The last reducer of a welding robot's wrist needs a cover that keeps dust, spatter and splashes (IP54) out of the turning joint. One per robot, 400 a year. Weight here costs payload.

Zero is the front of the reducer's fixed flange, forward positive. That flange is 65 mm across and 16 thick, with six 3.4 mm holes on a 57 mm circle; behind it the wrist has M3 threads 8.8 mm deep. The same screws should hold reducer and cover. The fixed body is 47.96 mm across and ends at 19 mm. Then come turning parts: a 36 mm hub to 22 mm, a 32 mm neck to 28.5 mm, and from there the 50 mm tool flange. A lip seal, 32 × 42 × 4 mm, runs on the neck at up to 100 rpm.

The screws share a peak reaction of 23 N m. To set the joint's zero, a 3 mm gauge must locate on both the tool flange's rim and your part, midway between two screws.

A round cap, turned from 6061 for low weight and painted, continues the 65 mm flange. It is 28 mm long, which leaves 0.5 mm to the turning tool flange.

Inside, a 48 mm bore fits over the reducer's body and ends at 19.5 mm, half a millimetre beyond it, so the cap clamps on the flange and not on the body. A 38 mm bore then clears the 36 mm hub by 1 mm all round. The front 4 mm are opened to 42 mm for the seal.

The screws are M3 × 40. With 16 mm of cap under their heads and 16 of flange, 8 mm remain for the thread. At 23 N m each of the six takes 135 N across, which their clamping carries by friction. The counterbores are 6.2 mm wide and leave only 0.9 mm of wall outside them. The rim's 0.5 mm chamfer thins that to 0.4 mm at the front edge, which is the cap's thinnest place.

A notch 3 mm wide and 5 deep in the front rim takes the zero gauge.

The model, in build123d:

```python
"""Nose cap."""

import math
from typing import NamedTuple
from build123d import *

X = Vector(1, 0, 0)
Y = Vector(0, 1, 0)
Z = Vector(0, 0, 1)
LEAD = 0.5  # lead-in chamfer of pilots and seats
METRIC = {3: (0.5, 3.4, 6.2, 5.5, 5.7, 1.65, 2.5), 4: (0.7, 4.5, 7.6, 7, 7.6, 2.2, 3), 5: (0.8, 5.5, 9.5, 8.5, 9.5, 2.75, 4),
          6: (1, 6.6, 11, 10, 10.5, 3.3, 5), 8: (1.25, 9, 14.5, 13, 14, 4.4, 6), 10: (1.5, 11, 17.5, 16, 17.5, 5.5, 8)}


def on(at, way):
    """The plane through a point that looks along way."""
    return Plane(at, X if abs(Vector(way).X) < 0.9 else Y, way)


def polar(radius, angle):
    return radius * math.cos(math.radians(angle)), radius * math.sin(math.radians(angle))


def ring(plane, pcd, angles, first=0):
    """Points on a bolt circle, at the given angles or so many evenly spaced."""
    angles = [first + 360 * k / angles for k in range(angles)] if isinstance(angles, int) else angles
    return [plane.from_local_coords(polar(pcd / 2, a)) for a in angles]


class Bolts(NamedTuple):
    """A set of screws. The spots lie on the joint face, way points to the heads, and grip is what the heads clamp."""
    size: int
    length: float
    grip: float
    way: Vector
    spots: list
    kind: str = "ISO4762"

    pitch = property(lambda s: METRIC[s.size][0])
    core = property(lambda s: round(s.size - s.pitch + 0.01, 1))
    thread = property(lambda s: round(s.length - s.grip + 1.5 * s.pitch + 0.1, 1))
    drilled = property(lambda s: round(s.thread + 1.6 * s.pitch, 1))
    heads = property(lambda s: [Vector(p) + s.way * s.grip for p in s.spots])

    def moved(self, place):
        there = lambda p: (place * Pos(p)).position
        return self._replace(way=there(self.way) - place.position, spots=[there(p) for p in self.spots])


class Notch(NamedTuple):
    """A mastering notch. Its cutter enters at start, clear of the face that looks along way, and runs to end at this depth."""
    start: Vector
    end: Vector
    way: Vector
    depth: float


class Wave(NamedTuple):
    """A strain wave reducer: the back of its flange at z = 0, its output toward +z."""
    body: float
    rim: float
    flange: float
    front: float
    out: float
    hub: float
    nose: float
    spigot: float
    back: float
    shaft: float
    tail: float
    hollow: float
    case_bolts: Bolts
    out_bolts: Bolts
    pin: tuple  # the output's dowel: diameter, length, place
    race: float  # outside of the input shaft's two ball bearings
    races: tuple  # where they begin
    collar: float = 0  # one without a crossed roller bearing of its own clamps that of the joint with this

    start = property(lambda s: 2 - 0.75 * s.back * (s.hollow > 0))


def circle_bolts(size, length, grip, z, way, pcd, angles, first=0, kind="ISO4762"):
    return Bolts(size, length, grip, way, ring(Plane.XY.offset(z), pcd, angles, first), kind)


J6 = Wave(48, 65, 16, 35, 38, 36, 9, 30, 3, 8, 30, 0, circle_bolts(3, 40, 32, 0, Z, 57, 6, 30), circle_bolts(3, 12, 6, 38, Z, 18, 6),
          (3, 10, Vector(*polar(10.5, 30), 38)), 16, (-18, -3))
NOTCH = 3  # at zero a key of this width lies in the two notches of a joint
NOSE_CAP_L, NOSE_SEAL = 28, (32, 42, 4)
CAP_NOTCH = Notch(*(Vector(J6.rim / 2 + r, 0, NOSE_CAP_L) for r in (3, -0.5)), Z, 5)


def belted(wheels, inset=0.0):
    """The face inside a band that runs anticlockwise round circles (x, y, radius); a negative radius is a hollow corner."""
    wheels = [(Vector(x, y), r - inset) for x, y, r in wheels]
    pairs = list(zip(wheels, wheels[1:] + wheels[:1]))
    heads = [math.atan2((b - a).Y, (b - a).X) + math.asin(max(-1, min(1, (r - s) / (b - a).length))) for (a, r), (b, s) in pairs]
    touch = lambda c, r, head: c + Vector(math.sin(head), -math.cos(head)) * r
    edges = []
    for k, ((a, r), (b, s)) in enumerate(pairs):
        if r:
            sweep = (heads[k] - heads[k - 1]) % math.tau if r > 0 else -((heads[k - 1] - heads[k]) % math.tau)
            edges.append(Edge.make_three_point_arc(*(touch(a, r, heads[k - 1] + sweep * t) for t in (0, 0.5, 1))))
        if (touch(a, r, heads[k]) - touch(b, s, heads[k])).length > 1e-5:
            edges.append(Edge.make_line(touch(a, r, heads[k]), touch(b, s, heads[k])))
    return Face(Wire(edges))


def outline(corners):
    """The face inside corners (x, y) or (x, y, radius)."""
    points = [Vector(c[0], c[1]) for c in corners]
    if sum(a.cross(b).Z for a, b in zip(points, points[1:] + points[:1])) < 0:
        return outline(corners[::-1])
    wheels = []
    for k, (p, c) in enumerate(zip(points, corners)):
        u, v = (points[k - 1] - p).normalized(), (points[(k + 1) % len(points)] - p).normalized()
        if len(c) > 2 and c[2]:
            p = p + (u + v).normalized() * (c[2] / math.sin(math.acos(u.dot(v)) / 2))
        wheels.append((p.X, p.Y, math.copysign(c[2], v.cross(u).Z) if len(c) > 2 else 0))
    return belted(wheels)


def prism(face, plane, a, b, mode=Mode.ADD):
    """Extrudes a face from a to b above a plane."""
    extrude(plane.offset(a) * face, b - a, dir=plane.z_dir, mode=mode)


def turned(profile, plane=Plane.XY, mode=Mode.ADD):
    """Revolves corners (radius, height) about a plane's z."""
    revolve(Plane(plane.origin, plane.x_dir, -plane.y_dir) * outline(profile), Axis(plane.origin, plane.z_dir), mode=mode)


def solid_of(skin):
    """Closes a skin of (radius, height) corners to the axis."""
    return [(0, skin[0][1]), *skin, (0, skin[-1][1])]


def sunk(*holes):
    """Cuts round holes, each a profile of (radius, height along way), its spots and its way."""
    add([on(p, way) * Solid.revolve(Plane.XZ * outline(profile), 360, Axis.Z) for profile, spots, way in holes for p in spots], mode=Mode.SUBTRACT)


def cleared(*sets, sunk_by=0, below=0):
    """Clearance holes in the clamped piece, countersunk or with a counterbore above the head's seat."""
    holes = []
    for b in sets:
        r, c = METRIC[b.size][1] / 2, METRIC[b.size][2] / 2
        if b.kind == "ISO10642":
            top = [(r, b.grip - 1.12 * b.size + r), (1.12 * b.size, b.grip), (1.12 * b.size, b.grip + 2)]
        else:
            top = [(r, b.grip), (c, b.grip), (c, b.grip + sunk_by)] if sunk_by else [(r, b.grip + 0.01)]
        holes.append((solid_of([(r, -below), *top]), b.spots, b.way))
    sunk(*holes)


def notched(*notches):
    for n in notches:
        plane = on(n.start, n.way)
        prism(belted([(0, 0, NOTCH / 2), (*tuple(plane.to_local_coords(n.end))[:2], NOTCH / 2)]), plane, -n.depth, 1, Mode.SUBTRACT)


NOSE_CAP = [(J6.body / 2, LEAD), (J6.body / 2 + LEAD, 0), (J6.rim / 2, 0), (J6.rim / 2, NOSE_CAP_L - LEAD), (J6.rim / 2 - LEAD, NOSE_CAP_L), (NOSE_SEAL[1] / 2 + LEAD, NOSE_CAP_L),
            (NOSE_SEAL[1] / 2, NOSE_CAP_L - LEAD), (NOSE_SEAL[1] / 2, NOSE_CAP_L - NOSE_SEAL[2]), (19, NOSE_CAP_L - NOSE_SEAL[2]), (19, 19.5), (J6.body / 2, 19.5)]
NOSE_CAP_BOLTS = J6.case_bolts.moved(Pos(0, 0, -J6.flange))

with BuildPart() as cap:
    turned(NOSE_CAP)
    cleared(NOSE_CAP_BOLTS, sunk_by=15)
    notched(CAP_NOTCH)

result = cap.part
```
